Each front wheel of a toy truck is steered and driven. The stub axle takes the drive from a cup on the axle shaft and carries the wheel in a knuckle.

Datum: the point where the steering axis crosses the axle line; sizes run outward from it.

1. The cup has a round bore of 6.1 to 6.2 mm and two opposite slots 2.44 mm wide. It ends at 2.5 mm, and its last 0.5 mm flares to 7.2 mm. Its floor lies 3.5 mm inward of the datum, and end play lets the ball sink to it. The stub must run at up to 24 degrees to it.
2. The knuckle's bore narrows from 8.64 mm at 7.7 to 8.44 mm at 17.7. Inside it there is room 11 mm across, from 5.5 to 7.7.
3. The wheel's hexagonal well, 7.15 mm across flats, runs from 18.3 to 25 mm. Its floor is 1.7 mm thick, with a hole of 2.9 mm for a 2.6 × 8 mm tapping screw.
4. The stub must not pull out through the knuckle.
5. Torque is up to 0.081 N m. The tyre, 46 mm in radius, takes 20 N in any direction at the ground.
6. Make 120,000 a year; it runs without grease.

A dry journal that also has to drive calls for acetal, which slides well on other plastics and is stiff enough for the wheel.

The inner end is a ball of 6 mm, centred on the steering axis, so the joint doesn't push in or out as the wheel steers. A 2 mm steel pin, pressed through the ball, drives in the cup's slots. Behind the ball the neck is 3.5 mm. At 24 degrees it still clears the cup's mouth, and the full torque gives 16 × 81 / (π × 3.5³) = 10 MPa in shear.

A collar 10.4 mm across sits in the knuckle's inner room and can't pass its bore. The journal is 8.3 mm and runs the whole length of the bore.

The wheel sits on a hexagon of 7.05 mm. A sideways 20 N makes 920 N mm there, or 26 MPa.

A neck of 3.5 mm all the way would be too weak for that load. The journal is so loose at the bore's inner end that the ball meets the cup first, and takes 920 / 17.7 = 52 N. At the neck's root, 4.8 mm out, this would make 32 × 52 × 4.8 / (π × 3.5³) = 59 MPa in bending, reversed at every turn, and acetal yields at about 65 MPa. So the neck widens from 3.5 mm across at 3.5 mm out to 4.4 mm across at 4.8 mm. At 24 degrees it still clears the cup by 0.06 mm with the ball on the cup's floor, 0.5 mm deeper than drawn. The stress is now highest where the widening starts, at 32 × 52 × 3.5 / (π × 3.5³) = 43 MPa. Acetal bears only some 25 MPa for millions of reversals, so 20 N may come in knocks but not last. In a bend a tyre takes at most about the truck's weight, 8.3 N, which makes 18 MPa.

The mould parts along the axis. One slide forms the long hole for the wheel's screw, which also thins the journal's core.

The model, in build123d:

```python
"""Stub axle."""

import math
from functools import cache
from build123d import *

DRAFT = 1
WHEEL_PILOT = 2.1
HEX = 7
HEX_Y = (63, 70)
PIN_D = 2
KINGPIN_Y = 45
JOINT_BALL = 6
JOINT_NECK = 3.5
JOURNAL = 8.3


def outline(points, r=0):
    """A polygon whose corners are rounded by r, or each by its own third number."""
    corners = [tuple(p[:2]) for p in points]
    turn = sum(a[0] * b[1] - a[1] * b[0] for a, b in zip(corners, corners[1:] + corners[:1]))
    with BuildSketch() as sketch:
        Polygon(*(corners if turn > 0 else corners[::-1]), align=None)
        for p in points:
            if radius := p[2] if len(p) > 2 else r:
                fillet(sketch.vertices().sort_by_distance((*p[:2], 0))[0], radius)
    return sketch.sketch


def polar(r, angle):
    return r * math.cos(math.radians(angle)), r * math.sin(math.radians(angle))


def drafted(sketch, z0, z1, draft=DRAFT, edge=0, plane=Plane.XY):
    """The sketch at z0, extruded to z1 with its sides leaning in, and its far edges rounded."""
    way = math.copysign(1, z1 - z0)
    solid = Solid.extrude(sketch.face().moved(Location((0, 0, z0))), (0, 0, z1 - z0))
    if draft:
        solid = solid.draft([f for f in solid.faces() if abs(f.normal_at().Z) < 0.5], Plane((0, 0, z0), z_dir=(0, 0, way)), draft)
    if edge:
        solid = solid.fillet(edge, solid.edges().group_by(Axis.Z)[-1 if way > 0 else 0])
    return solid.moved(plane.location)


def pad(sketch, z0, z1, draft=DRAFT, edge=0, plane=Plane.XY):
    add(drafted(sketch, z0, z1, draft, edge, plane))


def pegs(points, d, z0, z1, draft=DRAFT, plane=Plane.XY):
    """Round pegs, d across at z0 and drafted toward z1."""
    h, places = abs(z1 - z0), [Plane((*p[:2], z0), z_dir=(0, 0, z1 - z0)) for p in points]
    tip = d / 2 - h * math.tan(math.radians(draft))
    return [(Solid.make_cone(d / 2, tip, h, at) if draft else Solid.make_cylinder(d / 2, h, at)).moved(plane.location) for at in places]


def bore(points, d, z0, z1, draft=0, plane=Plane.XY):
    add(pegs(points, d, z0, z1, draft, plane), mode=Mode.SUBTRACT)


ALONG_Y = Plane((0, 0, 0), x_dir=(1, 0, 0), z_dir=(0, 1, 0))  # sketches on it are (x, -z)


def turned(profile, plane=Plane.XY):
    """A solid of revolution about the plane's z, from (radius, place) along its outside."""
    with BuildPart() as part:
        with BuildSketch(Plane.XZ):
            add(outline([(0, profile[0][1]), *profile, (0, profile[-1][1])]))
        revolve(axis=Axis.Z)
    return part.part.moved(plane.location)


def hexagon(flats):
    return outline([polar(flats / math.sqrt(3), 60 * k) for k in range(6)])


@cache
def make_stub_axle():
    start, end = HEX_Y[0] - KINGPIN_Y, HEX_Y[1] - KINGPIN_Y
    with BuildPart() as stub:
        Sphere(JOINT_BALL / 2)
        add(turned([(JOINT_NECK / 2, 1), (JOINT_NECK / 2, 3.5), (2.2, 4.8), (5.2, 6.4), (5.2, 7.4), (JOURNAL / 2, 7.55), (JOURNAL / 2, start - 0.1), (HEX / 2 - 0.2, start)]))  # the neck widens as far as the cup's mouth allows
        pad(hexagon(HEX + 0.05), start - 0.1, end, 0.6)
        bore([(0, 0)], WHEEL_PILOT + 0.1, end, 7.2, 0.55)
        bore([(0, 0)], PIN_D - 0.04, -JOINT_BALL, JOINT_BALL, plane=ALONG_Y)
    return stub.part


result = make_stub_axle()
```
